- Closes the control box of a fire monitor, which holds two motors and the circuit boards.
- Box rim: 111.2 mm wide, 189.2 mm high, outer corners of 6.8 mm radius.
- Rim threads: six M4, 10 mm deep. Seen from outside, measured left and up from the lower right corner: (5.8, 5.8), (79.8, 5.8), (5.8, 95.3), (105.3, 95.3), (5.8, 183.3) and (105.3, 183.3) mm.
- A flat rubber gasket covers the rim, 1 mm thick and 0.8 mm when squeezed.
- Everything inside stays below the rim.
- Must keep out strong water jets (IP66), and take knocks from brush.
- Opened for service with hand tools. 400 a year.

Sealing decides this plate. The six threads are up to 115 mm apart along the rim, and between them only the lid's own stiffness keeps the gasket pressed. I therefore make it 7.5 mm thick and leave it solid. Nothing inside needs room above the rim, so there is no hollow to mill.

It is milled from 6061 plate, with the sealing face cut last so that it stays flat after the rest has been machined. Black anodising protects it.

The outline follows the box's rim exactly, so no ledge catches branches, and the outer edge has a 1 mm chamfer. The holes are 4.5 mm, which gives M4 screws room for the casting's tolerance. Button heads sit on the outside. A 16 mm screw passes 7.5 mm of lid and 0.8 mm of gasket, and has 7.7 mm left in the thread.

The part in CadQuery (millimetres):

```python
"""Lid. Lies on z = 0 with its inside. Seen from outside, x runs to the left and y down; the box rim's lower right corner is at (-145.8, -64.7)."""

from math import radians, tan
import cadquery as cq

BOX_X, BOX_Z, BOX_BACK = (-147, -33.5), (63.5, 255), 66
LID_SCREWS = [(-140, 70.5), (-66, 70.5), (-140, 160), (-40.5, 160), (-140, 248), (-40.5, 248)]
LID_T = 7.5
LID_EDGE = 1

BOX_RIM = BOX_BACK * tan(radians(1))   # what the draft takes off the outside at the lid

(x0, x1), (z0, z1) = BOX_X, BOX_Z

lid = (
    cq.Workplane("XY", origin=((x0 + x1) / 2, -(z0 + z1) / 2, 0))
    .rect(x1 - x0 - 2 * BOX_RIM, z1 - z0 - 2 * BOX_RIM)
    .extrude(LID_T)
    .edges("|Z")
    .fillet(8 - BOX_RIM)
    .faces(">Z")
    .edges()
    .chamfer(LID_EDGE)
    .copyWorkplane(cq.Workplane("XY", origin=(0, 0, LID_T)))
    .pushPoints([(x, -z) for x, z in LID_SCREWS])
    .hole(4.5)
)

result = lid
```
